- Needed: 240 a year, two for each of a platform's six legs.
- It is one of the two axes of a cardan joint. It is held fast in a joint block and swings in the leg's fork, by up to ±45°.
- Datum: the joint's centre.
- Block: 42CrMo4 steel, 46.9 mm wide along this axis, with a 24.92 mm bore.
- Fork: dry composite bushes of 25 mm bore, from 23.5 to 40 mm on each side. At their outermost the ears end at 42 mm, and nothing may reach past that.
- The joint's other axis, a 15.96 mm pin, crosses through the same centre at right angles. The block's own 16 mm bore guides it. It is drawn out on site, and must be locked against turning from the end of this axis. It has a flat 6.98 mm from the centre for that.
- Load: 18 kN peak across the axis, shared by both ears.

Dry bushes need a hard, smooth partner, so I cut this from hardened shaft steel and grind it to 24.96 mm. That runs in the 25 mm bushes and is a 0.04 mm press fit in the block. At 82 mm long it fills both bushes and ends 1 mm short of each ear's outermost point.

A 16.5 mm hole crosses the middle. It is wider than the pin, so that the block alone guides it. The hole weakens the shaft only where the block encloses it. Without the block's help, half the load on a 16 mm lever gives about 9,000 × 16 / 885 = 163 MPa there while the load is square to the pin. With the leg swung 45° the moment splits evenly between the section's strong and weak axes, and the hole's edge sees 101,800 × (8.25 / 11,050 + 9.36 / 2,020) = 548 MPa. That is too much to ask of the shaft alone, so it relies on the tight fit in the block. Each solid end sits 15.2 mm deep there, and presses on the bore with at most 9,000 / (25 × 15.2) + 6 × 9,000 × 16 / (25 × 15.2²) = 173 MPa, which the block's steel bears well.

The lock is an M8 set screw down the shaft's own axis, reached through the open ear. The first 17 mm are drilled to 9 mm, which leaves just under 16 mm of thread next to the pin, about the length of the screw. Both ends have a 1 mm chamfer to start the press fit.

The part in CadQuery (millimetres):

```python
"""Cross shaft. The pin passes through it along x; the set screw goes in from +z."""

import cadquery as cq

LEG_EAR_BORE = 25  # the flanged bush in the ear
CROSS_L = 82
JOURNAL_UNDER = 0.04
PIN_HOLE = 16.5
CROSS_D = LEG_EAR_BORE - JOURNAL_UNDER
PIN_SCREW_SUNK = 17
CLEAR = {3: 3.2, 4: 4.5, 5: 5.5, 6: 6.6, 8: 9, 10: 11}

pin = cq.Workplane("YZ").circle(PIN_HOLE / 2).extrude(CROSS_D, both=True)

shaft = (
    cq.Workplane("XY")
    .circle(CROSS_D / 2)
    .extrude(CROSS_L / 2, both=True)
    .faces("|Z")
    .edges()
    .chamfer(1)
    .cut(pin)
    .faces(">Z")
    .workplane(origin=(0, 0, CROSS_L / 2))
    .cboreHole(8, CLEAR[8], PIN_SCREW_SUNK, CROSS_L / 2)
)

result = shaft
```
